A transformer's core is insulated from its clamps and case, and needs exactly one earth connection. This part makes it.

- Datum: the core's middle plane, at the height of the upper clamps' top.
- The core's top lies 5 mm below the datum. Two of its sheets, 38 mm to the right, are scraped bare over a patch 20 mm wide and 40 mm deep. They can spring apart slightly, and the clamps press them together.
- The clamp's flange, flush with the datum, lies on the way, from 67 to 109 mm.
- An earth cleat on the case has its top at the datum's height, 25 mm wide, with an M6 thread 168 mm to the right. The case's wall is at 188 mm.
- The part is fitted before the core is varnished and baked. The core is then lowered through an opening whose edge is 175 mm from the middle.
- Resin covers it in service.
- Yearly need: 300.

The strap has to slip between core sheets at one end and take a bolt at the other. Copper strip 20 x 0.5 mm does both: it is thin enough for the sheets to close on, and wide enough for an M6 washer.

One leg goes down 45 mm from the clamp's top, which puts 40 mm of it inside the core, where the clamping force holds it. The other runs level for 140 mm, over the clamp's flange to the cleat. Its hole is 6.6 mm, centred 10 mm from the end.

That end reaches 178 mm from the middle, 3 mm beyond the edge of the case's opening. As the strip is only 0.5 mm thick, it is bent aside by hand while the core goes in, then laid back on the cleat.

The strip is cut, pierced and given its single bend, with an inside radius of 0.5 mm. Tin keeps the contact faces from oxidising in the varnish oven.

The part in CadQuery (millimetres):

```python
"""Core earth strap. Tinned, tucked into the top yoke's stack, where the clamp bolts' force passes through it, and bolted to the cleat; z = 0 is the clamp's top."""

import cadquery as cq

M5 = 5
M6 = 6
M8 = 8
M10 = 10
M12 = 12
SHEET = 2
RUNNER_H = 50
FLOOR_Z = RUNNER_H + SHEET
LEG_W = 70
WINDOW_H = 350
FOOT_T = 10
FOOT_PAD_T = 5
CORE_H = WINDOW_H + 2 * LEG_W
CORE_Z = FLOOR_Z + FOOT_T + FOOT_PAD_T + CORE_H / 2
CLAMP_H = 70
CLAMP_RISE = CORE_Z - FLOOR_Z - FOOT_T - CLAMP_H / 2
STRAP_W = 20
STRAP_T = 0.5
STRAP_TUCK = 40
STRAP_X = 38
CLEAT_HOLE_X = 168
CLAMP_TOP = CORE_Z + CLAMP_RISE + CLAMP_H / 2
CLEAR = {M5: 5.5, M6: 6.6, M8: 9, M10: 11, M12: 13.5}

STRAP_END_X = CLEAT_HOLE_X + STRAP_W / 2
STRAP_END_Z = CORE_Z + CORE_H / 2 - STRAP_TUCK - CLAMP_TOP
BEND_R = STRAP_T  # inside radius

strap = (
    cq.Workplane("XZ")
    .moveTo(STRAP_END_X, STRAP_T)
    .lineTo(STRAP_X + STRAP_T + BEND_R, STRAP_T)
    .tangentArcPoint((STRAP_X, -BEND_R), relative=False)
    .lineTo(STRAP_X, STRAP_END_Z)
    .lineTo(STRAP_X + STRAP_T, STRAP_END_Z)
    .lineTo(STRAP_X + STRAP_T, -BEND_R)
    .tangentArcPoint((STRAP_X + STRAP_T + BEND_R, 0), relative=False)
    .lineTo(STRAP_END_X, 0)
    .close()
    .extrude(STRAP_W / 2, both=True)
    .faces(">Z")
    .workplane(origin=(CLEAT_HOLE_X, 0, 0))
    .hole(CLEAR[M6])
)

result = strap
```
